Rain that runs off the ends of a delivery robot's lid slats has to be caught before it reaches the cargo. The slats slide on a plastic rail that sticks out 7.5 mm from an upright web; take the rail's underside and the web's inner face as datum, and the point midway between the web's two rivet holes as zero lengthwise. The cargo box's rim is 15.5 mm below the rail, the web has 4 mm holes 5 mm below the rail at ±130 mm, and hose elbows of 6.3 mm, with a 4.8 mm bore, come in from the web's side 8.5 mm down at ±269 mm. Plugs 8 mm long close the gutter's ends. The robot may stand on a 1:12 slope either way in 60 mm of rain an hour, about 0.22 l a minute from the whole lid. Two per robot make 2,000 a year, and goods pass close by on the inner side.

A constant channel, 566 mm long, is a natural extrusion. PVC suits it because the hose elbows and end plugs can be solvent-welded to it, with no loose seals.

The U section is 13 mm high and fits between rail and box rim with 0.5 mm above and 2 mm below. It is 16.5 mm wide, so its 13.5 mm channel reaches well past the rail's edge, where the water drops. Walls of 1.5 mm keep it slim beside the goods.

On a 1:12 slope one end lies about 47 mm lower than the other, far more than the channel's 11.5 mm depth. Water then leaves only at the lower end, so there is an outlet hole of 6.4 mm near each. The holes start 0.3 mm above the bed and the elbows' bore 1.1 mm above it, so on level ground about 8 ml of water stays standing.

Two rivets through the outer wall hold it to the web. The shape is symmetrical end to end, so one part serves both sides.

The part in CadQuery (millimetres):

```python
"""Gutter."""

import cadquery as cq

RUN_Z = 635
WEB_X = 231.5
GUTTER_X = 215
GUTTER_Z = 615.5
GUTTER_L = 566
GUTTER_H = 13
GUTTER_T = 1.5
DRAIN_Y = GUTTER_L / 2 - 14
DRAIN_Z = GUTTER_Z + 5
NOZZLE_D = 6.3
BOTH = (1, -1)

GUTTER_HOLES = [(j * DRAIN_Y, DRAIN_Z) for j in BOTH]
GUTTER_RIVETS = [(j * 130, RUN_Z - 11) for j in BOTH]


def pierced(part, *groups):
    """Sheet with its holes: each group is a diameter and the places near which it is cut."""
    for d, places in groups:
        part = part.cut(cq.Workplane("YZ", origin=(WEB_X, 0, 0)).pushPoints(places).circle(d / 2).extrude(-9))
    return part


def make_gutter():
    """Takes the rain from the slats' ends. Each end drains over the cargo box's rim, 0.26 l a minute: on any slope one outlet clears 70 mm/h from the whole lid.
    x is measured from the robot's middle and z from the ground: the web's inner face is at x = 231.5, the rail's underside at z = 629."""
    front, back, bed, top = GUTTER_X + GUTTER_T, WEB_X - GUTTER_T, GUTTER_Z + GUTTER_T, GUTTER_Z + GUTTER_H
    section = [(GUTTER_X, GUTTER_Z), (WEB_X, GUTTER_Z), (WEB_X, top), (back, top), (back, bed), (front, bed), (front, top), (GUTTER_X, top)]
    channel = cq.Workplane("XZ").polyline(section).close().extrude(GUTTER_L / 2, both=True)
    return pierced(channel, (3.3, GUTTER_RIVETS), (NOZZLE_D + 0.1, GUTTER_HOLES))


result = make_gutter()
```
